We need the lower link between a lift drive and the column it hangs on. The drive has a round plate with an upright cover tube, 50 mm outside, welded on top. Both are mild steel, and your part is joined to them for good.

Take the plate's top face and the tube's axis as datum. The column's lug has an M12 thread 30 mm above the plate and 38 mm from the tube's axis, toward the column. The lug is 12 mm thick, and its face stands 4 mm to one side of the plane through both axes. It is 22 mm high, centred on the thread, and ends 2 mm short of the tube. The bolt is an M12×20. The clamp behind the lug begins 52.5 mm from the tube's axis.

The link may have to carry the whole 7.7 kN of vertical pull, with 1 kN outward. Outdoors; 150 a year.

A flat plate on edge does this, laser-cut from S235, which welds to plate and tube without fuss. At 8 mm it lies centred on the tube and flush with the lug's face, and the M12×20 bolt fills the lug's thread exactly.

It is 26 mm wide, from the tube's wall to 1.5 mm short of the clamp, and 45 mm high. The long side is welded to the tube and the foot to the plate, with 3 mm fillets. The foot has one on each face, and so has the long side, but only over its lowest 15 mm: higher up, the fillets would foul the lug, which ends 2 mm from the tube, and on the other face the bolt's head, whose corners come within 13 − 10.4 = 2.6 mm of it. The foot's two fillets alone, 2 × 26 × 2.1 = 109 mm², take the 7.7 kN at 71 MPa. A vertical cut through the bolt hole leaves (45 − 13.5) × 8 = 252 mm², so 7.7 kN shear it with 31 MPa.

The 13.5 mm hole gives the M12 bolt room to take up welding errors, and keeps 6 mm of steel on either side. The free upper corner, on the clamp's side, is cut off by 5 mm. Tumbling breaks the edges before welding.

The part in build123d (millimetres):

```python
"""Lower bracket, drawn flat. x runs from the column's axis toward the tube's, which lies at x = 130; y runs up, with the plate's top face at y = 382."""

from build123d import *

CLEARANCE = {3: 3.4, 4: 4.5, 5: 5.5, 6: 6.6, 8: 9, 10: 11, 12: 13.5}
CLAMP_PAD = 77.5
LUG_BOLT_R = 92
LOWER_BOLT_Z = 412
SCREW_R = 130
COVER_D = 50
BRACKET_T = 8
LIFT_Z = 346
DRUM_TOP = 26
PLATE_T = 10
Z = Vector(0, 0, 1)


def plate(thickness, outline, holes=()):
    """A flat piece from its outline, with holes (d, x, y)."""
    with BuildPart() as part:
        with BuildSketch():
            Polygon(*outline, align=None)
            for d, *centre in holes:
                with Locations(tuple(centre)):
                    Circle(d / 2, mode=Mode.SUBTRACT)
        extrude(amount=thickness, dir=Z)
    return part.part


near, far, foot, top = CLAMP_PAD + 1.5, SCREW_R - COVER_D / 2, LIFT_Z + DRUM_TOP + PLATE_T, LOWER_BOLT_Z + 15

result = plate(BRACKET_T, [(near, foot), (far, foot), (far, top), (near + 5, top), (near, top - 5)], [(CLEARANCE[12], LUG_BOLT_R, LOWER_BOLT_Z)])
```
